- Closes a hand opening in the front of a machine's hollow leg, and lets the keyboard and mouse leads out.
- The opening is 110 mm wide and 154 mm high, in flat 1.5 mm steel sheet. Its centre is the datum.
- Flat sheet around it: at least 85 mm to each side of the centre and 105 mm above it.
- Two 3 mm leads come out 62 mm above the centre, on the centre line, through a bought snap bush for a 19 mm hole in 1.5 mm sheet. The bush's rim is 23 mm across.
- A technician removes the plate from the front, with nothing loose falling into the leg.
- No load beyond a tug on the leads. Indoor factory air, in plain sight of the operator.
- 300 a year.

A flat cover is enough here, since nothing loads it. It is a laser-cut blank of 1.5 mm DC01, the thickness the snap bush is made for, powder coated like the leg.

At 146 x 190 mm it laps the opening by 18 mm all round. That gives room for screws and for the captive nuts behind them: the screw lines lie 9 mm outside the opening at the sides. Six 3.4 mm holes take M3 screws, three down each side at 84 mm pitch, so the long edges lie flat and nothing falls inside.

The 19 mm hole sits 62 mm above the centre. The bush's rim ends at 73.5 mm, still inside the opening's 77 mm, so the bush can snap through freely. The corners are rounded by 3 mm for the coating and for hands.

CAD program (FreeCAD, mm):

```python
"""Leg plate, drawn lying flat about the opening's centre: y is up on the leg, and z = 0 is the face against it."""

import FreeCAD as App
import Part
from FreeCAD import Vector

CLEARANCE = {2: 2.4, 3: 3.4, 4: 4.5, 5: 5.5, 6: 6.6, 8: 9, 10: 11}


def grid(xs, ys, zs):
    """Every point that has one of the given x, y and z."""
    xs, ys, zs = (v if isinstance(v, (list, tuple)) else [v] for v in (xs, ys, zs))
    return [(x, y, z) for x in xs for y in ys for z in zs]


def both(half, middle=0):
    return middle - half, middle + half


def row(count, pitch, middle=0):
    return [middle + (i - (count - 1) / 2) * pitch for i in range(count)]


SHEET = 1.5
LEG_PLATE = (146, 190)
LEG_PLATE_HOLES = grid(both(64), row(3, 84), 0)
BUSH = 19
DESK_LEAD = (0, 62, 0)


def rod(points, d, height):
    """Upright cylinders at the points."""
    return [Part.makeCylinder(d / 2, height, Vector(*p)) for p in points]


def make_leg_plate():
    width, length = LEG_PLATE
    plate = Part.makeBox(width, length, SHEET, Vector(-width / 2, -length / 2, 0))
    corners = [e for e in plate.Edges if abs(e.BoundBox.ZLength - SHEET) < 0.01]
    plate = plate.makeFillet(3, corners)
    holes = rod(LEG_PLATE_HOLES, CLEARANCE[3], SHEET)
    holes += rod([DESK_LEAD], BUSH, SHEET)
    return plate.cut(holes)


result = make_leg_plate()
Part.show(result)
```
